- Frame of a 211 g indoor quadcopter; 100 a year. Datum: craft centre, frame underside z = 0, y rearward.
- Motors at (±54, ±47): 13.6 mm bases, four M2 threads 2.4 deep on a 9 mm circle at 45°, 4 mm centre relief. M2 x 6 screws enter from below through a 1.7 mm foot flange.
- Boards: four M2 x 16 screws from above on a 25.5 mm square, heads bearing at z = 17.4. Tips must stay above z = 0.
- Guard spacers, 4.5 mm, on top at (0, ±47) and (±36, 0); M2 screws from below.
- Battery below, 31 x 62 mm; a 15 mm strap at y = 0 goes round the frame.
- Capacitor, 8 x 11.5, lying along y at (0, 28); battery socket, 10.2 wide, y = 56.5 to 65.5. Both rest at z = 2.
- Three 1.1 mm wires run inward from each motor, tied down.
- Load: 20 N upward at one motor.

Motors that move bring blades toward their guard, so stiffness per gram decides the shape: an H with cross bars 4 wide and 4 deep. Flat bars 8 x 2 would weigh the same and be a quarter as stiff. The 4 mm width also carries three wires side by side.

If the full moment of 20 x 54 = 1,080 N mm reaches the middle, the 3.2 x 4 mm left beside the spacer hole sees 127 MPa. 7075-T6 yields near 500.

Motor seats are cut down to 2 mm, so an M2 x 6 screw enters 6 - 1.7 - 2 = 2.3 mm of the 2.4 available. The board screws end at 17.4 - 16 = 1.4 mm, inside the metal and off the battery.

Rails 2.5 mm wide join the bars, with 2 mm braces and wings out to the side spacers. A narrow stalk carries the socket's pad.

Every step faces up, so one milling set-up does it all. Inside corners have 2 mm radii for the cutter.

The part in CadQuery (millimetres):

```python
"""Base plate. H-shaped frame of deep, narrow bars, underside on z = 0."""

import math
import cadquery as cq

MOTOR_X, MOTOR_Y = 54, 47
PLATE_T = 4
SEAT_T = 2
M2 = 2
M2_CLEAR = 2.2
WING_X, STACK_HOLES = 36, 25.5
SPACERS = [(0, -MOTOR_Y), (0, MOTOR_Y), (-WING_X, 0), (WING_X, 0)]
BAR_W, RAIL_W, MOTOR_PAD_D, MOTOR_SEAT_D, PLATE_FILLET = 4, 2.5, 14, 16, 2
RAIL_X, BRACE_W, STACK_BOSS_D, SPACER_BOSS_D = STACK_HOLES / 2, 2, 4.6, 5.4
SADDLE_Y, SADDLE_W, TONGUE_END = 28, 2.5, 64.5  # they carry the capacitor and the battery socket
SADDLE_SEAT, SADDLE_PAD, TONGUE_SEAT_Y, TONGUE_PAD_L = (20, 8), (3, 7), 51, 8
MOTOR_PCD = 9
MOTOR_RELIEF = 4
ROTORS = {"front left": (1, -1, 37), "front right": (-1, -1, 143), "rear right": (-1, 1, 146), "rear left": (1, 1, 34)}  # side, end, angle of a blade
XT30_W = 10.2
SIDES = (1, -1)


def square(pitch):
    return [(x * pitch / 2, y * pitch / 2) for x in SIDES for y in SIDES]


def polar(radius, angle):
    return radius * math.cos(math.radians(angle)), radius * math.sin(math.radians(angle))


def out_and_back(wire, amount):
    return wire.offset2D(amount)[0].offset2D(-amount)[0]


MOTORS = [(side * MOTOR_X, end * MOTOR_Y) for side, end, _ in ROTORS.values()]
MOTOR_HOLES = [polar(MOTOR_PCD / 2, 45 + 90 * k) for k in range(4)]

# the tongue's pad comes first, while its corners are the only ones to round
outline = (
    cq.Sketch()
    .push([(0, TONGUE_END - TONGUE_PAD_L / 2)])
    .rect(XT30_W, TONGUE_PAD_L)
    .reset()
    .vertices()
    .fillet(1)
    .reset()
    .push([(0, (MOTOR_Y + TONGUE_END) / 2)])
    .rect(BAR_W, TONGUE_END - MOTOR_Y)
    .push([(0, MOTOR_Y), (0, -MOTOR_Y)])
    .rect(2 * MOTOR_X, BAR_W)
    .push(MOTORS)
    .circle(MOTOR_PAD_D / 2)
    .push([(RAIL_X, 0), (-RAIL_X, 0)])
    .rect(RAIL_W, 2 * MOTOR_Y)
    .push([(0, RAIL_X), (0, -RAIL_X)])  # braces, and a wing to each side spacer
    .rect(STACK_HOLES, BRACE_W)
)
for x, y in square(STACK_HOLES):
    reach = math.copysign(WING_X, x) - x
    outline = outline.push([(x + reach / 2, y / 2)]).rect(
        math.hypot(reach, y), BRACE_W, angle=math.degrees(math.atan2(-y, reach))
    )
outline = (
    outline.push(square(STACK_HOLES))
    .circle(STACK_BOSS_D / 2)
    .push(SPACERS)
    .circle(SPACER_BOSS_D / 2)
    .push([(0, SADDLE_Y)])
    .rect(STACK_HOLES, SADDLE_W)
    .rect(*SADDLE_PAD)
    .reset()
    .clean()
)

# out and back rounds every inside corner
frame = outline.faces().val()
wires = [out_and_back(frame.outerWire(), PLATE_FILLET)]
wires += [out_and_back(opening, -PLATE_FILLET) for opening in frame.innerWires()]
plate = cq.Workplane("XY").newObject(wires).toPending().extrude(PLATE_T)

seats = (
    cq.Workplane("XY", origin=(0, 0, SEAT_T))
    .pushPoints(MOTORS)
    .circle(MOTOR_SEAT_D / 2)
    .pushPoints([(0, SADDLE_Y)])
    .rect(*SADDLE_SEAT)
    .pushPoints([(0, TONGUE_SEAT_Y + (TONGUE_END - MOTOR_Y) / 2)])
    .rect(2 * XT30_W, TONGUE_END - MOTOR_Y)
    .extrude(PLATE_T)
)

result = (
    plate.cut(seats)
    .copyWorkplane(cq.Workplane("XY", origin=(0, 0, PLATE_T)))
    .pushPoints(MOTORS)
    .hole(MOTOR_RELIEF)
    .pushPoints([(x + dx, y + dy) for x, y in MOTORS for dx, dy in MOTOR_HOLES])
    .hole(M2_CLEAR)
    .pushPoints(SPACERS)
    .hole(M2_CLEAR)
    .pushPoints(square(STACK_HOLES))
    .hole(M2)
)
```
